- One of four posts that hold a quadcopter's top plate 28 mm above its deck.
- Datum: centre of the lower end, z up the post.
- At z = 0 it stands on a 2 mm laminate deck. An M3 screw comes up through a 3.2 mm hole and reaches z = 6.
- At z = 28 it carries a 2 mm laminate plate whose ear is 8.2 mm wide. An M3 screw reaches down to z = 22.
- Both screws are tightened to 0.9 N m, and are undone for repairs.
- Room: 8 mm diameter at most; motor wires pass alongside.
- Every gram counts in flight.
- Environment: wet grass and grit.
- Quantity: 4,000 a year.

Repeated tightening calls for a metal thread, and low mass for aluminium. I turn the post from 6061-T6 bar, tap both ends and anodise it against the wet.

At 0.9 N m an M3 screw pulls about 0.9 / (0.2 × 0.003) = 1,500 N. A 6 mm end, less its edge chamfer and the 3.4 mm thread mouth, bears on 15.5 mm², or 97 MPa. That is well within the aluminium, and the laminate takes it flat through its thickness. It has no flats, so friction must hold it while a screw is undone.

The threads are 7.5 mm deep, so a screw that reaches 6 mm clamps before it runs out of thread.

Between the ends the screws' pull does not pass through the post, so I waist it to 5 mm. The full waist starts 8 mm from each end, beyond the thread. It saves about 0.3 g a post. Both ends are alike, so it fits either way up.

The part in FreeCAD (millimetres):

```python
"""Standoff."""

import math
import FreeCAD as App
import Part
from FreeCAD import Vector

STANDOFF_L = 28
M3 = 3
M3_CORE = 2.5
STANDOFF_D, STANDOFF_WAIST_D, STANDOFF_END_L, STANDOFF_TAPER_L, STANDOFF_EDGE = 6, 5, 6.5, 1.5, 0.2
THREAD_DEPTH, CORE_DEPTH, MOUTH_D, DRILL_POINT = 7.5, 10, 3.4, 118

r, waist, core = STANDOFF_D / 2, STANDOFF_WAIST_D / 2, M3_CORE / 2
half = [(0, CORE_DEPTH + core / math.tan(math.radians(DRILL_POINT / 2))), (core, CORE_DEPTH), (core, THREAD_DEPTH),
        (M3 / 2, THREAD_DEPTH), (M3 / 2, (MOUTH_D - M3) / 2), (MOUTH_D / 2, 0),
        (r - STANDOFF_EDGE, 0), (r, STANDOFF_EDGE), (r, STANDOFF_END_L), (waist, STANDOFF_END_L + STANDOFF_TAPER_L)]
points = half + [(x, STANDOFF_L - z) for x, z in reversed(half)]
profile = Part.Face(Part.makePolygon([Vector(x, 0, z) for x, z in points + points[:1]]))
standoff = profile.revolve(Vector(0, 0, 0), Vector(0, 0, 1), 360)

result = standoff
Part.show(result)
```
